- Closes one end of a field robot's flat frame; one at the front, one at the rear. 40 a year.
- Datum: middle of the member's length and height; y across the machine, z up.
- It joins two side rails, 120 mm high, whose inner faces are 1,680 mm apart. Tops and undersides are flush.
- Fore-and-aft room is 60 mm. Behind it, 20 mm thick leg pads butt against it from y = 635 to 840 on each side.
- At the front, its outer face takes a tray on M6 screws at y = ±150 and ±450, z = -33, and guards on M6 at y = ±680 and ±800, z = -33 and +32.
- At the front, lashing eyes hang from the underside at y = ±550.
- At the rear, tow eyes 100 mm high sit on the outer face at y = ±550. One eye may pull 6 kN, or three times that in a snatch.
- Outdoors, in mud and rain.

The tow eye decides the section, because it bends the member about its weaker axis. At y = 550 a pull of 6 kN gives 6 x 290 x 1,390 / 1,680 = 1.4 kN m. A 60 x 120 x 4 box of S355 has 27 cm³ that way, so it sees 53 MPa, and about 160 MPa in a snatch.

I saw it to 1,680 mm and weld it between the rails. The inside cannot be reached afterwards, so the M6 points are 9 mm holes for blind rivet nuts, drilled in a jig. All twelve lie in the outer face. Both members get the same holes, which keeps one part and one jig; those at the rear stay empty. A further 9 mm hole in the middle of the underside drains whatever water gets in.

CAD program (CadQuery, mm):

```python
"""End member."""

import cadquery as cq

NUT_HOLE = 9
SIDES = (-1, 1)
HALF_WIDTH = 900
DECK_TOP = 1050
DECK_T = 2
RAIL_W = 60
RAIL_H = 120
RAIL_WALL = 4
FRAME_TOP = DECK_TOP - DECK_T
RAIL_Z, INNER = FRAME_TOP - RAIL_H / 2, HALF_WIDTH - RAIL_W
GUARD_SCREWS = [(y, z) for y in (680, 800) for z in (955, 1020)]
NOSE_TRAY_SCREWS = [(y, 955) for y in (-450, -150, 150, 450)]


def hollow(w, h, wall, length):
    """Section of an EN 10219 tube."""
    bore = (
        cq.Workplane("XY")
        .box(w - 2 * wall, length, h - 2 * wall)
        .edges("|Y")
        .fillet(wall)
    )
    return cq.Workplane("XY").box(w, length, h).edges("|Y").fillet(2 * wall).cut(bore)


spots = [(s * y, z) for s in SIDES for y, z in GUARD_SCREWS] + NOSE_TRAY_SCREWS
screw_holes = (
    cq.Workplane("YZ", origin=(-RAIL_W / 2, 0, 0))
    .pushPoints([(y, z - RAIL_Z) for y, z in spots])
    .circle(NUT_HOLE / 2)
    .extrude(RAIL_WALL)
)
drain = (
    cq.Workplane("XY", origin=(0, 0, -RAIL_H / 2))
    .circle(NUT_HOLE / 2)
    .extrude(RAIL_WALL)
)

member = hollow(RAIL_W, RAIL_H, RAIL_WALL, 2 * INNER).cut(screw_holes).cut(drain)

result = member
```
